- Turns a wing servo's rotation into the stroke of a control-surface pushrod.
- Datum: the servo's output axis.
- Output: 25-tooth spline, 5.0 mm over the teeth, 4.4 at their roots, 1.9 long, with an M2.5 thread in its end for a screw and a 6 mm washer.
- The pushrod's pin is 20 mm from the axis and 1.6 mm thick. Its clevis has jaws 2.4 mm apart and 7 mm deep behind the pin.
- The arm swings 33 degrees each way and reverses all through the flight.
- Stalled, the servo gives 1.1 N m.
- 400 a year, two for each aircraft.

Play here shows up directly at the control surface, so the spline must fit closely and keep its shape under constant reversal. I cut the arm from 2 mm 6061-T6 sheet and broach the 25 teeth, with 0.02 mm of clearance all round.

The thickness does two things. It is 0.1 mm more than the spline's length, so the washer clamps the arm and doesn't bottom on the shaft. It also leaves 0.2 mm a side in the clevis.

Round the spline the arm has a radius of 4.5 mm, which leaves 2 mm of metal outside the teeth. Across that section 1.1 N m gives 1,100 / 22.4 = 49 MPa, far below yield. Toward the pin the load's lever shrinks, so the arm tapers to a 2.5 mm radius that turns freely in the clevis. The pin's hole is 1.65 mm.

The model, in CadQuery:

```python
"""Servo arm."""

import math
import cadquery as cq

SPLINE = dict(teeth=25, d=5, root=4.4, length=1.9, neck=2.7, neck_d=6.5)  # standard 25-tooth servo output
ARM_L = 20
LEVER_T = 2
ARM_R = 4.5
ARM_TIP_R = 2.5
PIN_HOLE = 1.65


def spline_points(grow=0.0):
    """The corners of the 25-tooth serration."""
    turn = 180 / SPLINE["teeth"]
    return [(r * math.sin(math.radians(k * turn)), r * math.cos(math.radians(k * turn))) for k in range(2 * SPLINE["teeth"]) for r in [(SPLINE["root"] if k % 2 else SPLINE["d"]) / 2 + grow]][::-1]


length = ARM_L
tip_r = ARM_TIP_R
pin_hole = PIN_HOLE

lean = math.asin((ARM_R - tip_r) / length)
hub_x, hub_y = ARM_R * math.cos(lean), ARM_R * math.sin(lean)
tip_x, tip_y = tip_r * math.cos(lean), length + tip_r * math.sin(lean)

arm = (
    cq.Workplane("XY")
    .moveTo(hub_x, hub_y)
    .lineTo(tip_x, tip_y)
    .threePointArc((0, length + tip_r), (-tip_x, tip_y))
    .lineTo(-hub_x, hub_y)
    .threePointArc((0, -ARM_R), (hub_x, hub_y))
    .close()
    .polyline(spline_points(0.02))
    .close()
    .moveTo(0, length)
    .circle(pin_hole / 2)
    .extrude(LEVER_T)
)

result = arm
```
